The landing legs of a spraying drone stand in pairs, 132 mm apart between axes, and two cross-members tie each pair so that it does not rack when a skid drags on the ground. Each end sits in a moulded tee with a 14.2 mm bore, which starts 10 mm from the leg's axis and is 16 mm deep; an M3 screw enters from the outer side of the frame, 20 mm from the leg's axis. With the full take-off weight on one skid and half of it as friction, the ends are bent by up to 16 N m in the plane of the two legs. Mud, spray and water are normal. Four per aircraft make 4,000 a year.

The part is a short strut that is loaded in bending at its ends, so plain round tube is enough: sawn, drilled and tapped, then tumbled and anodised. Between the tees' floors there are 132 - 2 x 10 = 112 mm, and that is its length.

The screws settle the wall. In a 1.5 mm wall an M3 thread would have three turns; 3 mm gives six and needs no insert or nut.

That wall also carries the load. A 14 x 3 mm tube has a section modulus of 241 mm³, so 16 N m causes about 66 MPa, a quarter of what 6061-T6 yields at.

The threads lie 10 mm from each end, both on the outer side. Bending in the plane of the legs leaves that side near the neutral axis, so the holes hardly weaken the tube.

CAD program (FreeCAD, mm):

```python
"""Rung."""

import FreeCAD as App
import Part
from FreeCAD import Vector

LEG_Y = 66
RUNG_D = 14
RUNG_WALL = 3
TEE_FLOOR = 10
TEE_SCREW_Z = 20
X = Vector(1, 0, 0)
Z = Vector(0, 0, 1)


def rod(start, way, d, length):
    return Part.makeCylinder(d / 2, length, Vector(*start), way)


RUNG_LENGTH = 2 * (LEG_Y - TEE_FLOOR)
RUNG_HOLES = [rod((RUNG_D / 2, 0, z), -X, 3, 4.5) for z in (TEE_SCREW_Z - TEE_FLOOR, RUNG_LENGTH - TEE_SCREW_Z + TEE_FLOOR)]

tube = rod((0, 0, 0), Z, RUNG_D, RUNG_LENGTH)
tube = tube.cut(rod((0, 0, 0), Z, RUNG_D - 2 * RUNG_WALL, RUNG_LENGTH))

result = tube.cut(RUNG_HOLES)
Part.show(result)
```
